Subject: lower side cover with access to mains and air.

This cover closes an opening 560 wide and 390 high in the side of a wafer sorter, and leaves the supply inlets within reach. Measure across from the opening's edge at the operator's console, up from its lower edge, and inward from the frame's outer face.

Four mounting blocks have M5 threads at 13 and 547 across, 100 and 290 up. Their faces lie 4 in, and the cover must finish 2 behind the frame. A steel floor lies along the opening's upper edge, and reaches out to 16.5 in.

Both inlets sit on a plate 18 in, at 405 across. The mains inlet is 108 up with a flange 62 in diameter; the air elbow is 46 up with a collar of 20. Their plugs are fitted from outside with the cover on.

Nothing presses on the cover but hands and wiping cloths, with alcohol and water. It comes off for service. We build 40 machines a year.

A sheet cover does this job: 2 mm DC01, laser-cut, folded and powder-coated against the wiping fluid. At 2 mm thick on blocks 4 in, its face finishes 2 behind the frame as asked. It measures 559 x 389, which leaves 0.5 all round.

The upper and lower edges are unsupported over the 534 between the blocks, so each has a flange 14 deep to stiffen it. The flanges reach 16 in, and so stay 2 short of the inlets' plate, and the upper one 0.5 short of the floor.

One window, 90 wide and 120 high with 6 mm corners, serves both inlets. It leaves 14 beside the mains flange, 6 above it, and 11 below the air elbow's collar, so both plugs go in with the cover in place. All cut edges are broken 0.3 before coating, because hands pass through the window and powder thins on a sharp edge; the program draws them square.

Four 5.5 mm holes take the M5 screws.

The screws alone would give the cover no sure path to earth: mains wires run behind it, and paint lies under its screw heads and on its back. So an earth tab 6.3 x 0.8 is welded to its back at 280 across and 60 up, and its blade is masked from the paint. The blade reaches 15 in, 1 short of the flanges' edges. A lead of 2.5 mm2, 200 long, joins it to the frame's earth, and pulls off the tab when the cover comes off for service. The frame's designer is asked for an M4 thread for the lead's ring terminal, in the opening's lower edge at 280 across and 22.5 in, with bare metal round it. A terminal 8 across then clears the lower flange by 2.5.

The part in build123d (millimetres):

```python
"""Facility panel. The lower side cover, with a window on the mains and air inlets.

The brief's across is 605 - y here, its up is z - 180, and its inward is x + 550.
Cut edges are drawn square, and broken 0.3 before coating.
"""

from build123d import *

X, Y, Z = Vector(1, 0, 0), Vector(0, 1, 0), Vector(0, 0, 1)
CUT = Mode.SUBTRACT
CLEARANCE_D = {2.5: 2.9, 3: 3.4, 4: 4.5, 5: 5.5, 6: 6.6, 8: 9}
HEAD_D = {2.5: 4.5, 3: 5.5, 4: 7, 5: 8.5, 6: 10, 8: 13}
COUNTERSINK = 2.24


class Screws:
    """A pattern of like screws: grip is the thickness that they clamp, out the way their heads look, at the points under the heads."""

    def __init__(self, kind, d, length, grip, out, at):
        self.kind, self.d, self.length, self.grip, self.out, self.at = kind, d, length, grip, out, at

    def moved(self, *places):
        """The pattern repeated at places that are turned alike."""
        return Screws(self.kind, self.d, self.length, self.grip, way_in(places[0], self.out), [point_in(place, p) for place in places for p in self.at])

    def deep(self):
        """The pattern that a unit is tapped for if it goes on thinner walls too."""
        return Screws(self.kind, self.d, self.length + 2, self.grip, self.out, self.at)


def sink_d(screws):
    return HEAD_D[screws.d] + (1 if screws.kind == "Cap" else 2)


def point_in(frame, point):
    return (frame * Pos(Vector(point))).position


def way_in(frame, way):
    return point_in(frame, way) - frame.position


def facing(at, way, x_way=None):
    """The place at a point whose z runs along way."""
    return Location(Plane(Vector(at), x_way or (Y if abs(way.X) > 0.7 else X), way))


def grid(xs, ys, zs):
    """Every point with one of xs, one of ys and one of zs; a single number stands for itself."""
    xs, ys, zs = (v if isinstance(v, (tuple, list)) else [v] for v in (xs, ys, zs))
    return [(x, y, z) for x in xs for y in ys for z in zs]


def about(half, middle=0):
    return middle - half, middle + half


def grown(span, by):
    return span[0] - by, span[1] + by


def mid(span):
    return (span[0] + span[1]) / 2


WIDTH = 1100
DEPTH = 650
CELL = 45
SIDE_X = WIDTH / 2
OUTER_CORE_X = SIDE_X - CELL / 2
SIDE_SPAN = (CELL, DEPTH - CELL)
BASE_BEAM_Z = (90, 180)
MID_BEAM_Z = (570, 660)
PANEL_T, PANEL_GAP, PANEL_FLANGE, LOWER_PANEL_SUNK = 2, 0.5, 14, 2
LOWER_PANEL_Z = (BASE_BEAM_Z[1], MID_BEAM_Z[0])
LOWER_BLOCK_Z = about(95, mid(LOWER_PANEL_Z))
PANEL_SCREW_EDGE = 13
PANEL_SCREW_Y = grown(SIDE_SPAN, -PANEL_SCREW_EDGE)
LOWER_PANEL_SCREWS = Screws("Button", 5, 10, PANEL_T, -X, grid(LOWER_PANEL_SUNK - SIDE_X, PANEL_SCREW_Y, LOWER_BLOCK_Z))
FACILITY_WINDOW = ((405, 495), (205, 325))
EARTH_TAB, EARTH_TAB_FOOT, EARTH_TAB_AT = (6.3, 0.8, 11), (10, 22), (325, 240)  # a spot weld on each side of the blade


def outline(plane, corners):
    """A sketch through corners (u, v) or (u, v, radius)."""
    with BuildSketch(plane) as sketch:
        Polygon(*[c[:2] for c in corners], align=None)
        for u, v, radius in (c for c in corners if len(c) > 2):
            fillet(sketch.vertices().sort_by_distance((u, v, 0))[0], radius)
    return sketch.sketch


def slab(axis, corners, span, mode=Mode.ADD):
    """An outline extruded over span; corners are (y, z) along X, (x, z) along Y and (x, y) along Z."""
    plane = Plane.YZ.offset(span[0]) if axis == X else Plane.XZ.offset(-span[0]) if axis == Y else Plane.XY.offset(span[0])
    extrude(outline(plane, corners), span[1] - span[0], dir=axis, mode=mode)


def oblong(us, vs, radius):
    return [(us[0], vs[0], radius), (us[1], vs[0], radius), (us[1], vs[1], radius), (us[0], vs[1], radius)]


def rods(d, starts, way, length, mode=Mode.ADD):
    with Locations(*[Plane(Vector(p), z_dir=way) for p in starts]):
        Cylinder(d / 2, length, align=(Align.CENTER, Align.CENTER, Align.MIN), mode=mode)


def holes(d, starts, way, depth):
    rods(d, starts, way, depth, CUT)


def turned(profile, place=Location(), mode=Mode.ADD):
    """A profile of (radius, z) corners revolved about the z of place."""
    revolve(place * outline(Plane.XZ, profile), Axis.Z.located(place), mode=mode)


def clear(*patterns, sink=0):
    """Clearance holes through what the screws clamp, counterbored as deep as sink."""
    for s in patterns:
        holes(CLEARANCE_D[s.d], s.at, -s.out, s.grip)
        if sink:
            holes(sink_d(s), s.at, s.out, sink)
        if s.kind == "Countersunk":
            r = COUNTERSINK * s.d / 2
            for p in s.at:
                turned([(0, 0), (r, 0), (0, -r)], facing(p, s.out), CUT)


def folded(axis, path, t, span, radius=None):
    """Sheet of thickness t folded along a path, with its metal on the left of the way; the inside radius is t unless given."""
    points, radius = [Vector(p) for p in path], radius or t
    lefts = [Z.cross(b - a).normalized() for a, b in zip(points, points[1:])]
    near, far = [path[0]], [tuple(points[0] + lefts[0] * t)[:2]]
    for p, a, b in zip(points[1:], lefts, lefts[1:]):
        q, turns_left = p + (a + b) * (t / (1 + a.dot(b))), a.cross(b).Z > 0
        near.append((p.X, p.Y, radius + t * turns_left))
        far.append((q.X, q.Y, radius + t * (not turns_left)))
    slab(axis, [*near, path[-1], tuple(points[-1] + lefts[-1] * t)[:2], *far[::-1]], span)


def side_panel(zs, screws):
    x, (low, high) = screws.at[0][0], grown(zs, -PANEL_GAP)
    folded(Y, [(x + PANEL_FLANGE, high), (x, high), (x, low), (x + PANEL_FLANGE, low)], PANEL_T, grown(SIDE_SPAN, -PANEL_GAP))
    clear(screws)


def earth_tab(back):
    """Welded to the cover's back; its blade is masked from the paint."""
    (w, t, length), (y, z) = EARTH_TAB, EARTH_TAB_AT
    slab(X, oblong(about(EARTH_TAB_FOOT[0] / 2, y), about(EARTH_TAB_FOOT[1] / 2, z), 2), (back, back + t))
    slab(Z, [(back, y - w / 2), (back + length, y - w / 2, 1), (back + length, y + w / 2, 1), (back, y + w / 2)], about(t / 2, z))


ys, zs = FACILITY_WINDOW
with BuildPart() as p:
    side_panel(LOWER_PANEL_Z, LOWER_PANEL_SCREWS)
    slab(X, oblong([DEPTH - y for y in ys], zs, 6), (-SIDE_X, -OUTER_CORE_X), CUT)
    earth_tab(LOWER_PANEL_SUNK + PANEL_T - SIDE_X)

result = p.part
```
